Between the pan and roll drives of a camera gimbal an arm is needed, 100 a year, for outdoor use. From the point where the two axes cross: the pan drive's output face is 108 mm up, with an 11 mm spigot reaching 1.5 down and four M3 threads on a 20 mm circle; the roll drive's rear face is 90 mm back, with four M2.5 threads on a 40 mm circle, a 34 mm stem that reaches 8 further back, and sensor leads up to 20.5 back. Both drives are 48 mm across. Three leads, 1.2, 1.2 and 2 mm thick, run from one drive to the other and must be protected. The camera sweeps up to 90 mm from the roll axis, from 51 mm behind the pan axis forward. About 1.2 kg, the roll drive included, hangs at that rear face, with its centre near the pan axis, and sees 20 g in a landing.

The hanging mass bends the upright: 1.2 × 9.81 × 20 × 0.1 m = 24 N m. A section 13 × 18 mm, less its lead groove, has 493 mm³, so sees 48 MPa. That is low for 6061-T6, and the spare section keeps the camera from nodding. I mill arm and both drive seats from one block, so no joint disturbs the angle between the axes.

Each seat is a cup, 48 mm outside and 45 inside, with a 3 mm wall against its drive. The upper one hides the M3 heads. The rear one is longer and ends 21 mm behind the drive's face, so stem, sensor and leads lie inside. The upper cup's rim is 93 mm above the roll axis, clear of the camera.

A groove 5.6 mm wide and 6 deep runs in one side of the beam from cup to cup. It takes the three leads, and leaves depth over them for a rubber strip. Pressed-in caps shut the cups' open ends, but the groove's cutter also breaks through the cups' walls beside the beam, where the strip doesn't reach. Seen from the side, that leaves a hole of about 5 × 5 mm in the upper cup and 5 × 2 mm in the rear one. Left open, they would let rain in to the sensor, so I have both filled with neutral-cure silicone of the alkoxy kind, flush with the cup, once leads and strip are in. Unlike the acetic and oxime kinds, it doesn't corrode the sensor's copper. Whoever renews a lead cuts it out, and fills the holes again. The spigot hole is bevelled toward the drive, so that the spigot enters easily.

The part in CadQuery (millimetres):

```python
"""Pan arm."""

import math
import cadquery as cq

CLEAR = {2: 2.4, 2.5: 2.9, 3: 3.4, 4: 4.5, 5: 5.5}


def polar(radius, angle):
    return radius * math.cos(math.radians(angle)), radius * math.sin(math.radians(angle))


def bolt_circle(d, count=4, start=45):
    return [polar(d / 2, start + 360 * k / count) for k in range(count)]


def lollipop(d, length, half, radius, height):
    """A disc with a bar toward -x, blended into it."""
    bar = cq.Workplane("XY").center(-length / 2, 0).rect(length, 2 * half).extrude(height)
    return (
        cq.Workplane("XY")
        .circle(d / 2)
        .extrude(height)
        .union(bar)
        .edges("|Z")
        .edges(cq.selectors.BoxSelector((1 - length, -d, -1), (-1, d, height + 1)))
        .fillet(radius)
    )


GIMBAL_Z = 344
DRIVE_D = 48
DRIVE_L = 26
DRIVE_FIXED_PCD = 40
DRIVE_OUT_PCD = 20
DRIVE_SPIGOT = 11
DRIVE_FIXED, DRIVE_OUT = bolt_circle(DRIVE_FIXED_PCD), bolt_circle(DRIVE_OUT_PCD)
ROLL_STEM_D = 34
PAN_TOP = 478
PAN_FACE = PAN_TOP - DRIVE_L - GIMBAL_Z  # heights from the roll axis, x from the pan axis
ROLL_BACK, ROLL_CUP, PAN_CUP, CUP_BORE, CUP_WALL, PAN_ARM_HALF, PAN_ARM_BACK = -90, 22, 16, 45, 3, 9, -103
HARNESS_WAY = [(-18, PAN_FACE - 9), (-48, PAN_FACE - 9), (-96, 56), (-96, 33), (-100, 21)]
HARNESS_SLOT = 5.6
HARNESS_FLOOR = 3


def left(way):
    return cq.Vector(-way.y, way.x)


def harness_line(radius=10):
    """Points of the rounded way, each with its normal: the start, three for each bend, the end."""
    points = [cq.Vector(*p) for p in HARNESS_WAY]
    ways = [(b - a).normalized() for a, b in zip(points, points[1:])]
    line = [(points[0], left(ways[0]))]
    for p, u, v in zip(points[1:], ways, ways[1:]):
        half = u.getAngle(v) / 2
        tangent = radius * math.tan(half)
        middle = p + (v - u).normalized() * (radius / math.cos(half) - radius)
        line += [(p - u * tangent, left(u)), (middle, left((u + v).normalized())), (p + v * tangent, left(v))]
    return [*line, (points[-1], left(ways[-1]))]


def harness_band(plane, width):
    """The outline of a band along the harness, with round ends."""
    line = harness_line()
    there = [p + n * (width / 2) for p, n in line]
    back = [p - n * (width / 2) for p, n in reversed(line)]
    (first, first_normal), (last, last_normal) = line[0], line[-1]
    first_tip = first + left(first_normal) * (width / 2)
    last_tip = last - left(last_normal) * (width / 2)

    band = plane.moveTo(there[0].x, there[0].y)
    for side, tip, following in [(there, last_tip, back[0]), (back, first_tip, there[0])]:
        for k in range(1, len(side) - 1, 3):
            band = band.lineTo(side[k].x, side[k].y).threePointArc(
                (side[k + 1].x, side[k + 1].y), (side[k + 2].x, side[k + 2].y)
            )
        band = band.lineTo(side[-1].x, side[-1].y).threePointArc((tip.x, tip.y), (following.x, following.y))
    return band.close()


top, low, rim = PAN_FACE, PAN_FACE - PAN_CUP + 1, DRIVE_D / 2

# the bent bar, with its corners rounded
arm = (
    cq.Workplane("XZ", origin=(0, PAN_ARM_HALF, 0))
    .polyline([(0, top), (-50, top), (PAN_ARM_BACK, 60), (PAN_ARM_BACK, 0), (ROLL_BACK, 0), (ROLL_BACK, 53), (-46, low), (0, low)])
    .close()
    .extrude(2 * PAN_ARM_HALF)
)
for x, z, radius in [(-50, top, 8), (PAN_ARM_BACK, 60, 10), (ROLL_BACK, 53, 8), (-46, low, 8)]:
    arm = arm.edges("|Y").edges(cq.selectors.NearestToPointSelector((x, 0, z))).fillet(radius)

# the cups
pan_cup = lollipop(DRIVE_D, 34, PAN_ARM_HALF, 5.5, top - low).translate((0, 0, low))
roll_plate = ROLL_BACK - PAN_ARM_BACK
roll_wall = cq.Workplane("XY").circle(DRIVE_D / 2).extrude(roll_plate - (ROLL_CUP - 1))
roll_cup = (
    lollipop(DRIVE_D, 34, PAN_ARM_HALF, 5.5, roll_plate)
    .union(roll_wall)
    .rotate((0, 0, 0), (0, 1, 0), 90)
    .translate((PAN_ARM_BACK, 0, 0))
)
arm = arm.union(pan_cup).union(roll_cup)
arm = arm.cut(cq.Workplane("XY", origin=(0, 0, top - CUP_WALL)).circle(CUP_BORE / 2).extrude(-PAN_CUP))
arm = arm.cut(cq.Workplane("YZ", origin=(ROLL_BACK - CUP_WALL, 0, 0)).circle(CUP_BORE / 2).extrude(-ROLL_CUP))

# spigot bore with its lead-in, and the screws of the pan drive
arm = (
    arm.copyWorkplane(cq.Workplane("XY", origin=(0, 0, top)))
    .cskHole(DRIVE_SPIGOT, DRIVE_SPIGOT + 1, 90, depth=CUP_WALL)
    .pushPoints(DRIVE_OUT)
    .hole(CLEAR[3], CUP_WALL)
)

# stem bore and the screws of the roll drive
arm = (
    arm.copyWorkplane(cq.Workplane("YZ", origin=(ROLL_BACK, 0, 0)))
    .hole(ROLL_STEM_D, CUP_WALL)
    .pushPoints(DRIVE_FIXED)
    .hole(CLEAR[2.5], CUP_WALL)
)

# the harness lies in this groove; silicone fills the holes that it leaves in the cups' walls
groove = harness_band(cq.Workplane("XZ", origin=(0, rim, 0)), HARNESS_SLOT).extrude(rim - HARNESS_FLOOR)
result = arm.cut(groove)
```
